Datum: joint face z = 0, z toward the outlet, y up, x right seen from the outlet.
- Rear half of a two-stage server fan's duct; carries one motor. 40 mm square, ends at z = 26.
- Brass bearing tube on the axis from z = 2: foot 10.4 mm, with a 9.6 mm groove at z 2.8 to 3.9. A 4.5 mm retaining ring is pushed onto the shaft sideways at z 1.5 to 2.
- Impeller 36.8 mm across, blades from z 8.9 to 24.1, with rounded tip corners, so at full width only from z 10.5 to 20.3; the tip gap must stay below 0.7 mm.
- Front frame: duct 40.4 mm outside. Its two lugs, 1.8 mm thick, reach y = 12.8 on the left and -12.8 on the right after a 13° twist. Bumps 0.3 mm proud sit at 130° and 310°. Its own ear, at lower left below y = -10.5, reaches back to z = 1.3 and ends the twist.
- Guard on the end: 3.5 mm holes on a 32 mm square; fasteners and catches grip 4.4 mm.
- Eight 1 mm leads pass at upper right, four from this motor.
- Guard pries with 14 N; 50 °C; UL 94 V-0; 300,000 a year.

The tip gap decides the process: PBT-GF30 V0 is injection moulded round the tube, so one tool centres tube and bore. The bore grows from 37.5 mm by 0.6° of draft a side, which keeps the gap between about 0.45 and 0.6 mm.

Plastic fills the tube's groove and locks it. A 12 mm recess gives the retaining ring room to come in from the side. Two struts are 2 mm wide. The third is 4.8 mm, for a 2.4 mm groove that takes the leads; a keeper over it leaves a 1.1 mm slit to tuck them through.

Three corner ears reach 3.5 mm over the front duct with 0.1 mm clearance and centre it. Slots 1.77 mm high wedge the 1.8 mm lugs. Two grooves per bump, 13° apart, let it in and then hold it.

The flange is 4.4 mm thick, with a 4.1 mm notch for the leads. Ears and flange need four slides. The wall thins to 0.9 mm at the bell mouth's flats, and to 0.8 mm in the lead notch. That is why the bell mouth is only 38.8 mm across: at 40 mm the wall in the notch would run out to 0.2 mm, which is too thin to fill reliably, and leaves a ragged edge against the leads.

The part in FreeCAD (millimetres):

```python
"""Outlet frame."""

import FreeCAD as App
import Part
from FreeCAD import Vector
from math import cos, radians, sin, tan

FACE, HOLE_PITCH, HOLE_D = 40, 32, 3.5  # fan 40 standard face
OUTLET_L = 26
CORNER_R, FLANGE_T = 3, 4.4
DUCT_R, BORE_R = 20.2, 18.75
PAD_W, PAD_FOOT = 15, (17.5, 9.8)  # the flats on the duct, and where their shoulders run out
FLARE_R, FLARE_L, FLARE_FLAT = 19.4, 3, 38.2  # bell mouth, which leaves 0.8 of wall in the lead notch
BASE_D, BASE_T, BOSS_D, BOSS_H = 24, 1.4, 14.6, 5.2  # motor base
RECESS_D = 12  # the retaining ring lies beside the shaft here, and is pushed on sideways
STRUT_W, STRUT_H, LEAD_STRUT_W = 2, 3.9, 4.8
LEAD_ANGLE, GROOVE_W, GROOVE_H, GROOVE_R = 55, 2.4, 2.8, 7.6  # the leads' way out
KEEPER_R, KEEPER_W, KEEPER_T = (15.5, 17.5), 1.3, 0.6  # holds the leads in their groove
NOTCH_X0 = 9.3
NOTCH_X1 = 13.4
BRIDGE_X0, BRIDGE_X1, BAR_T, BAR_W = 7.8, 13.5, 1, 1.6
EAR_FROM, EAR_BACK, EAR_OVER, EAR_HOLE_D = 10.5, 4.5, 3.5, 3.2
LEAD_EAR_X, LEAD_EAR_CHAMFER = 13.6, (2.9, 2.4)
STOP_EAR_OVER, LUG_T, LUG_END, TWIST = 1.3, 1.8, 12.8, 13
LUG_WEDGE = 0.03
DETENT_ANGLE, DETENT_R, DETENT_H = 130, 1, 0.3
PLAY = 0.1
DRAFT = 0.6
BEARING_Z = (2, 14)
TUBE_Z0 = BEARING_Z[0]
FOOT_D = 10.4
KEY_D, KEY_Z, KEY_W = 9.6, 2.8, 1.1  # groove that the base is moulded into
HALF = FACE / 2
SLOPE = tan(radians(DRAFT))
ORIGIN, Z_AXIS = Vector(0, 0, 0), Vector(0, 0, 1)


def polar(r, angle):
    return r * cos(radians(angle)), r * sin(radians(angle))


def polygon_face(corners):
    return Part.Face(Part.makePolygon(corners + corners[:1]))


def turned(*profile):
    """A solid of revolution about z from (r, z) corners."""
    return polygon_face([Vector(r, 0, z) for r, z in profile]).revolve(ORIGIN, Z_AXIS, 360)


def patch(x0, x1, y0, y1):
    """The corners of a rectangle between its edges."""
    return [(x0, y0), (x1, y0), (x1, y1), (x0, y1)]


def prism(outline, z0, z1):
    return polygon_face([Vector(x, y, z0) for x, y in outline]).extrude(Vector(0, 0, z1 - z0))


def fan_square(z0, z1):
    box = Part.makeBox(FACE, FACE, z1 - z0, Vector(-HALF, -HALF, z0))
    upright = [e for e in box.Edges if abs(e.tangentAt(e.FirstParameter).z) > 0.9]
    return box.makeFillet(CORNER_R, upright)


def corner_block(outline, z0, z1, inner_r=DUCT_R - 0.5):
    """What the outline covers of the fan's square outside the duct, from z0 to z1."""
    duct = Part.makeCylinder(inner_r, z1 - z0, Vector(0, 0, z0))
    return prism(outline, z0, z1).common(fan_square(z0, z1)).cut(duct)


def round_flange(length):
    """The end flange before it is cut square; its back leans, so that the mould's slides draw."""
    rim, back = FACE * 0.75, length - FLANGE_T
    return turned((0, back), (DUCT_R, back), (rim, back + 2 * SLOPE * (rim - DUCT_R)), (rim, length), (0, length))


def strut(width, angle):
    inset = STRUT_H / tan(radians(82))
    x0 = BASE_D / 2 - BASE_T / 2
    section = polygon_face(
        [
            Vector(x0, -width / 2, 0),
            Vector(x0, width / 2, 0),
            Vector(x0, width / 2 - inset, STRUT_H),
            Vector(x0, inset - width / 2, STRUT_H),
        ]
    )
    return section.extrude(Vector(BORE_R + BASE_T - BASE_D / 2 - PLAY, 0, 0)).rotated(ORIGIN, Z_AXIS, angle)


def frame_body(length, pad_z):
    """Duct, end flange, struts and motor base."""
    frame = Part.makeCylinder(DUCT_R, length).fuse(round_flange(length)).common(fan_square(0, length))
    pad = prism([(HALF, -PAD_W / 2), (HALF, PAD_W / 2), PAD_FOOT, (PAD_FOOT[0], -PAD_FOOT[1])], pad_z, length)
    for angle in (0, 90, 180, 270):
        frame = frame.fuse(pad.rotated(ORIGIN, Z_AXIS, angle))

    bore = turned((0, 0), (BORE_R, 0), (BORE_R + length * SLOPE, length), (0, length))
    flare = turned((0, length - FLARE_L), (BORE_R, length - FLARE_L), (FLARE_R, length), (0, length)).common(
        Part.makeBox(FLARE_FLAT, FLARE_FLAT, FLARE_L, Vector(-FLARE_FLAT / 2, -FLARE_FLAT / 2, length - FLARE_L))
    )
    holes = [
        Part.makeCylinder(HOLE_D / 2, FLANGE_T, Vector(x, y, length - FLANGE_T))
        for x in (-HOLE_PITCH / 2, HOLE_PITCH / 2)
        for y in (-HOLE_PITCH / 2, HOLE_PITCH / 2)
    ]
    frame = frame.cut(bore).cut(flare).cut(holes)

    # Motor base, keyed into the groove of the bearing tube, with the recess for the retaining ring
    base = turned(
        (RECESS_D / 2 + PLAY, 0),
        (BASE_D / 2, 0),
        (BASE_D / 2 - PLAY, STRUT_H),
        (BASE_D / 2 - BASE_T + PLAY, STRUT_H),
        (BASE_D / 2 - BASE_T, BASE_T),
        (BOSS_D / 2, BASE_T),
        (BOSS_D / 2 - PLAY, KEY_Z + KEY_W),
        (FOOT_D / 2 + 0.6, BOSS_H),
        (FOOT_D / 2, BOSS_H),
        (FOOT_D / 2, KEY_Z + KEY_W),
        (KEY_D / 2, KEY_Z + KEY_W),
        (KEY_D / 2, KEY_Z),
        (FOOT_D / 2, KEY_Z),
        (FOOT_D / 2, TUBE_Z0),
        (RECESS_D / 2, TUBE_Z0),
    )
    frame = frame.fuse(base.rotated(ORIGIN, Z_AXIS, LEAD_ANGLE))  # hides the rim's seam in the lead strut

    # Three struts, which pair up with the other frame's as fixed vanes
    for turn, width in ((0, LEAD_STRUT_W), (120, STRUT_W), (240, STRUT_W)):
        frame = frame.fuse(strut(width, LEAD_ANGLE + turn))

    # The leads drop through a window in the base, and are tucked under a keeper in the strut's groove
    keeper = patch(*KEEPER_R, -GROOVE_W / 2, KEEPER_W - GROOVE_W / 2)
    groove = (
        prism(patch(GROOVE_R, FACE, -GROOVE_W / 2, GROOVE_W / 2), 0, GROOVE_H)
        .fuse(prism(patch(GROOVE_R, BASE_D / 2 - BASE_T - 0.4, -GROOVE_W, GROOVE_W), 0, GROOVE_H))
        .cut(prism(keeper, 0, KEEPER_T))
        .fuse(prism(keeper, KEEPER_T, KEEPER_T + STRUT_H))
    )
    frame = frame.cut(groove.rotated(ORIGIN, Z_AXIS, LEAD_ANGLE))

    # Half of the bridge that keeps the leads down
    return frame.fuse(corner_block(patch(BRIDGE_X0, NOTCH_X0 + 0.3, 0, HALF), 0, pad_z)).fuse(
        corner_block(patch(BRIDGE_X0, BRIDGE_X1, HALF - BAR_T, HALF), pad_z - BAR_W, pad_z)
    )


def lead_notch(length):
    return corner_block(patch(NOTCH_X0, NOTCH_X1, 0, HALF), length - FLANGE_T - 1, length, DUCT_R)


def detent_grooves():
    centres = [
        polar(DUCT_R + DETENT_H - DETENT_R, DETENT_ANGLE + turn + side) for turn in (0, TWIST) for side in (0, 180)
    ]
    return [Part.makeCylinder(DETENT_R + PLAY / 2, EAR_OVER, Vector(x, y, -EAR_OVER)) for x, y in centres]


lead_ear = [
    (LEAD_EAR_X, EAR_FROM),
    (HALF, EAR_FROM),
    (HALF, HALF),
    (LEAD_EAR_X + LEAD_EAR_CHAMFER[0], HALF),
    (LEAD_EAR_X, HALF - LEAD_EAR_CHAMFER[1]),
]
ears = [patch(-HALF, -EAR_FROM, EAR_FROM, HALF), patch(EAR_FROM, HALF, -HALF, -EAR_FROM), lead_ear]
bands = [patch(EAR_FROM, HALF, -EAR_FROM, EAR_FROM), patch(-HALF, -EAR_FROM, PLAY - EAR_FROM, EAR_FROM)]

frame = frame_body(OUTLET_L, EAR_BACK).cut(lead_notch(OUTLET_L))

# Three ears reach over the inlet frame's duct and centre it; bands tie them along the sides
for outline in ears + bands:
    frame = frame.fuse(corner_block(outline, 0, EAR_BACK))
frame = frame.fuse(corner_block(patch(-HALF, -EAR_FROM, -LUG_END, 0), STOP_EAR_OVER + PLAY, EAR_BACK))
for outline in ears:
    frame = frame.fuse(corner_block(outline, -EAR_OVER, 0, DUCT_R + PLAY))

# Two opposite ears have a bayonet slot, and grooves for a detent: one lets it in, one holds it
for outline in (patch(-HALF, 0, 0, LUG_END + PLAY), patch(0, HALF, -LUG_END - PLAY, 0)):
    frame = frame.cut(corner_block(outline, LUG_WEDGE - LUG_T, 0))
frame = frame.cut(detent_grooves())

ear_holes = [
    Part.makeCylinder(
        EAR_HOLE_D / 2, EAR_BACK + EAR_OVER, Vector(sx * HOLE_PITCH / 2, sy * HOLE_PITCH / 2, -EAR_OVER)
    )  # no chamfer, which would lock the core pin
    for sx, sy in ((-1, 1), (1, 1), (1, -1))
]
result = frame.cut(ear_holes).removeSplitter()
Part.show(result)
```
